A remote microwave plasma source needs the floor and outlet end of its case, which also screens 2.45 GHz. In mm: x runs rearward from the outlet end, y from the mid-plane, z up from the underside.

- An 18 mm cold plate, 176 wide, lies on the floor from x 4 to 233.5. It takes port and bracket loads. Threads underneath, at y ±80: M3 at x 30, 115, 200; M6 at x 50, 180 for a bracket that bears on the floor.
- Drain: x 181, y -41.
- A 53 mm collar passes the end at y 39, z 61. Its flange starts at x 4, behind a foam ring 56 x 68 x 4.
- M3 pillar on that flange: x 16, y 14, top at z 118.5.
- Cover: 185 wide inside, 120.5 high. Finger strips 6.4 wide fill a 0.5 gap. Six 3 mm studs at x 30, 95, 160, z 13.5 leave upwards, 20 degrees rearward.
- Rear panel: side flanges from x 210.
- 150 a year.

The plate takes the loads, so this part closes and screens. Half a wave at 2.45 GHz is 300 / 2.45 / 2 = 61 mm, and a seam across the case would be longer. I therefore fold the end panel up from the floor in one piece of 1.5 mm 304, laser cut and bent, which needs no tools of its own at 150 a year.

Flanges lap under the cover and carry the finger strips. At the end panel's sides they are 14 mm deep. The top one is 25 mm, because the pillar screw sits at x 16.

The tray's sides are 19 mm high. A strip centred at z 7 ends at 10.2, and the stud slots start above it at 12. The slots are 3.3 mm wide and lean 20 degrees, so a stud can't rise straight up.

The 55.5 mm outlet hole clears the collar by 1.25 mm all round, and the panel squeezes the foam from 4 to 2.5 mm. Floor screws are countersunk because the bracket bears there.

CAD program (FreeCAD, mm):

```python
"""Chassis. A tray, with the outlet end panel folded up from it.

Here y = 0 lies under the collar's axis, so the brief's mid-plane is at y = -39.
"""

from math import sqrt

import FreeCAD as App
import Part
from FreeCAD import Vector

CLEAR = {3: 3.4, 4: 4.5, 6: 6.6}
SINK_HOLE, SINK_D = 4.2, 6.3  # countersink for M3, ISO 15065
LENGTH, WIDTH, HEIGHT = 235, 188, 122
AXIS_Z = HEIGHT / 2
FAR = 55
MID_Y = FAR - WIDTH / 2
SHEET = 1.5
BEND_R = 1.5
FOLD = BEND_R + SHEET
SEAM = 0.5
INNER_W, INNER_H = WIDTH - 2 * (SHEET + SEAM), HEIGHT - SHEET - SEAM
FLAT_W = INNER_W - 2 * FOLD
COLLAR_HOLE = 55.5
REAR = LENGTH - SHEET
LAP, WIDE_LAP, TRAY_H = 14, 25, 19
TRAY_START, TRAY_END = LAP + SEAM, LENGTH - WIDE_LAP - SEAM
STUD_XS, STUD_Z, STUD_D, STUD_PLAY, SLOT_LEAN = (30, 95, 160), 13.5, 3, 0.3, 20
FLANGE_T = 24
FLANGE_X = 4
PILLAR_Y = 25
FRONT_X = FLANGE_X + FLANGE_T / 2
UNDER_ROWS = (MID_Y - 80, MID_Y + 80)
FLOOR_SCREWS = [(x, y) for x in (30, 115, 200) for y in UNDER_ROWS]
MOUNT_HOLES = [(x, y) for x in (50, 180) for y in UNDER_ROWS]  # M6 for the tool's bracket
PILLAR_TOP = (FRONT_X, -PILLAR_Y, INNER_H)
WATER_OUT_Y = -80
BAY_X = 177
DRAIN_D, DRAIN_AT = 5, (BAY_X + 4, WATER_OUT_Y)


def floor_hole(x, y, d):
    return Part.makeCylinder(d / 2, 3 * SHEET, Vector(x, y, -SHEET))


def countersunk(place, into):
    """A screw hole from the sheet's face at place, with a 90 degree countersink."""
    hole = Part.makeCylinder(SINK_HOLE / 2, 2 * SHEET, place, into)
    sink = Part.makeCone(SINK_D / 2, SINK_HOLE / 2, (SINK_D - SINK_HOLE) / 2, place, into)
    return hole.fuse(sink)


def folded(corners, radius, run):
    """Sheet whose middle plane runs through the four corners of a U, bent to an inside radius."""
    start, a, b, end = corners
    reach = (start - a).normalize()
    across = (b - a).normalize()
    middle = radius + SHEET / 2
    center_a = a + (reach + across) * middle
    center_b = b + (reach - across) * middle
    sides, starts, ends = [], [], []
    for r in (radius, radius + SHEET):
        first = start - across * (r - middle)
        last = end + across * (r - middle)
        a1, a2 = center_a - across * r, center_a - reach * r
        b1, b2 = center_b - reach * r, center_b + across * r
        a_mid = center_a - (reach + across) * (r / sqrt(2))
        b_mid = center_b - (reach - across) * (r / sqrt(2))
        sides.append([
            Part.LineSegment(first, a1).toShape(),
            Part.Arc(a1, a_mid, a2).toShape(),
            Part.LineSegment(a2, b1).toShape(),
            Part.Arc(b1, b_mid, b2).toShape(),
            Part.LineSegment(b2, last).toShape(),
        ])
        starts.append(first)
        ends.append(last)
    inside, outside = sides
    start_edge = Part.LineSegment(*starts).toShape()
    end_edge = Part.LineSegment(*ends).toShape()
    section = Part.Face(Part.Wire([*inside, end_edge, *reversed(outside), start_edge]))
    return section.extrude(run)


def lap_channel(foot, out, reach, run):
    """A wall along y with a flange at each side, which reaches outwards from the foot."""
    near, far = (MID_Y + s * (INNER_W - SHEET) / 2 for s in (-1, 1))
    wall = SHEET / 2
    corners = [(reach, near), (wall, near), (wall, far), (reach, far)]
    return folded([foot + out * d + Vector(0, y, 0) for d, y in corners], BEND_R, run)


def stud_slots():
    """The studs rest in their round ends. The slots are open at the top."""
    r = (STUD_D + STUD_PLAY) / 2
    rise = 2 * (TRAY_H - STUD_Z)
    left, right = Vector(-r, -WIDTH, 0), Vector(r, -WIDTH, 0)
    top_left, top_right = Vector(-r, -WIDTH, rise), Vector(r, -WIDTH, rise)
    outline = Part.Wire([
        Part.LineSegment(top_left, left).toShape(),
        Part.Arc(left, Vector(0, -WIDTH, -r), right).toShape(),
        Part.LineSegment(right, top_right).toShape(),
        Part.LineSegment(top_right, top_left).toShape(),
    ])
    slot = Part.Face(outline).extrude(Vector(0, 2 * WIDTH, 0))
    slot = slot.rotated(Vector(0, 0, 0), Vector(0, 1, 0), SLOT_LEAN)
    return [slot.translated(Vector(x, 0, STUD_Z + STUD_PLAY / 2)) for x in STUD_XS]


low, high = SHEET / 2, INNER_H - SHEET / 2
panel = folded(
    [Vector(x, MID_Y - FLAT_W / 2, z) for x, z in [(REAR, low), (low, low), (low, high), (WIDE_LAP, high)]],
    BEND_R,
    Vector(0, FLAT_W, 0),
)
end_laps = lap_channel(Vector(0, 0, FOLD), Vector(1, 0, 0), LAP, Vector(0, 0, INNER_H - 2 * FOLD))
tray = lap_channel(Vector(TRAY_START, 0, 0), Vector(0, 0, 1), TRAY_H, Vector(TRAY_END - TRAY_START, 0, 0))
chassis = panel.fuse([end_laps, tray]).removeSplitter()

cuts = stud_slots()
cuts.append(Part.makeCylinder(COLLAR_HOLE / 2, 3 * SHEET, Vector(-SHEET, 0, AXIS_Z), Vector(1, 0, 0)))
cuts += [floor_hole(x, y, CLEAR[6]) for x, y in MOUNT_HOLES]
cuts.append(floor_hole(*DRAIN_AT, DRAIN_D))
cuts += [countersunk(Vector(x, y, 0), Vector(0, 0, 1)) for x, y in FLOOR_SCREWS]
cuts.append(countersunk(Vector(*PILLAR_TOP), Vector(0, 0, -1)))

result = chassis.cut(cuts).removeSplitter()
Part.show(result)
```
